A small belt drive in a robot's wrist is tightened by pushing its motor plate away from the driven pulley, and this piece holds the M4 bolt that pushes. It sits on a flat aluminium face with two M4 threads 18 mm apart, square to the push. The plate slides on the same face, is 5 mm thick, and has its edge 19.7 mm from the line of those threads. The bolt's tip must meet that edge. A lock nut, 7 mm across flats, runs on the bolt against the far side of this piece. The belt passes 20 mm above the face. The push reaches 250 N, and the setting must hold for years under vibration. A thousand a year are needed.

The bolt's height decides the design. The nut's corners reach 4.04 mm from the bolt's axis, so the axis must lie higher than that above the face. The tip must still press on an edge only 5 mm high. At 4.5 mm the nut clears the face by nearly 0.5 mm, and the tip bears on the upper half of the edge.

The rest follows from stock sizes. A 30 mm length of 10 mm square bar has room for two 4.5 mm holes 18 mm apart with the thread between them, and stays 10 mm under the belt. The thread runs through all 10 mm, so 250 N is a light load on it, and steel keeps it sound through many adjustments.

I use S235, sawn to length, drilled and tapped in a jig, then tumbled and blackened. No face needs milling.

The part in build123d (millimetres):

```python
"""Tension block."""

import math
from typing import NamedTuple
from build123d import *

DRILL_POINT = 140
PITCH = {3: 0.5, 4: 0.7, 5: 0.8, 6: 1, 8: 1.25, 10: 1.5, 12: 1.75, 16: 2}
CLEAR = {3: 3.4, 4: 4.5, 5: 5.5, 6: 6.6, 8: 9, 10: 11, 12: 13.5, 16: 18}


def up(z, x=0, y=0):
    return Plane((x, y, z), x_dir=(1, 0, 0), z_dir=(0, 0, 1))


def right(y, x=0, z=0):
    return Plane((x, y, z), x_dir=(1, 0, 0), z_dir=(0, -1, 0))


def front(x, y=0, z=0):
    return Plane((x, y, z), x_dir=(0, 1, 0), z_dir=(1, 0, 0))


class Holes(NamedTuple):
    """A pattern of like holes that go into a face; the face's z points out of the metal."""

    face: Plane
    spots: tuple
    d: float
    depth: float
    kind: str = "drilled"  # or "tapped", "reamed"
    blind: bool = False
    sink: tuple = ()  # counterbore or spot face: diameter, depth
    pitch: float = 0
    passage: float = 0  # how deep the tap drill of a port goes on
    point: float = DRILL_POINT

    @property
    def drilled(self):
        """Depth of the full diameter of the drill."""
        return self.passage or self.depth + self.blind * (3 * self.pitch if self.kind == "tapped" else 1.5 * (self.kind == "reamed"))

    @property
    def from_behind(self):
        """The same through holes, as drilled from their other end."""
        face = Plane(self.face.offset(-self.depth).origin, self.face.x_dir, -self.face.z_dir)
        return self._replace(face=face, spots=tuple((x, -y) for x, y in self.spots), sink=())

    @property
    def seats(self):
        """Where the screw heads bear."""
        return [self.face.location * Pos(x, y, -self.sink[1] if self.sink else 0) for x, y in self.spots]


def tapped(face, spots, size, depth, blind=True, pitch=0):
    return Holes(face, spots, size, depth, "tapped", blind, pitch=pitch or PITCH[size])


def cleared(face, spots, size, depth, sink=()):
    return Holes(face, spots, CLEAR[size], depth, sink=sink)


BELT_FLOOR = -64
TENSION_BLOCK, TENSION_X = (10, 30, 10), -108
WRIST_TENSION_HOLES = tapped(right(BELT_FLOOR, TENSION_X), ((0, -9), (0, 9)), 4, 8)
TENSION_HOLES = cleared(up(TENSION_BLOCK[2]), WRIST_TENSION_HOLES.spots, 4, TENSION_BLOCK[2])
TENSION_THREAD = tapped(front(TENSION_BLOCK[0] / 2, z=4.5), ((0, 0),), 4, TENSION_BLOCK[0], False)


def turned(profile, at=Plane.XY):
    """A body of revolution about the plane's z, from (radius, z) corners."""
    with BuildPart() as body:
        with BuildSketch(Plane.XZ):
            Polygon(*profile, align=None)
        revolve(axis=Axis.Z)
    return at.location * body.part


def drill(*patterns, above=0.0):
    """Drills, taps, reams and counterbores; `above` also clears a cast or round surface that stands over the face."""
    cuts = []
    for holes in patterns:
        r, profile = holes.d / 2, [(0, above)]
        if holes.sink:
            profile += [(holes.sink[0] / 2, above), (holes.sink[0] / 2, -holes.sink[1]), (r, -holes.sink[1])]
        else:
            profile.append((r, above))
        profile.append((r, -holes.depth))
        if holes.blind:
            core = {"tapped": round((holes.d - holes.pitch) * 10) / 20, "reamed": r - 0.1, "drilled": r}[holes.kind]
            profile += [(core, -holes.depth), (core, -holes.drilled)] if core < r else []
            profile.append((0, -holes.drilled - core / math.tan(math.radians(holes.point / 2))))
        else:
            profile.append((0, -holes.depth))
        tool = turned(profile)
        cuts += [holes.face.location * Pos(x, y) * tool for x, y in holes.spots]
    add(cuts, mode=Mode.SUBTRACT)


with BuildPart() as block:
    Box(*TENSION_BLOCK, align=(Align.CENTER, Align.CENTER, Align.MIN))
    drill(TENSION_HOLES, TENSION_THREAD)

result = block.part
```
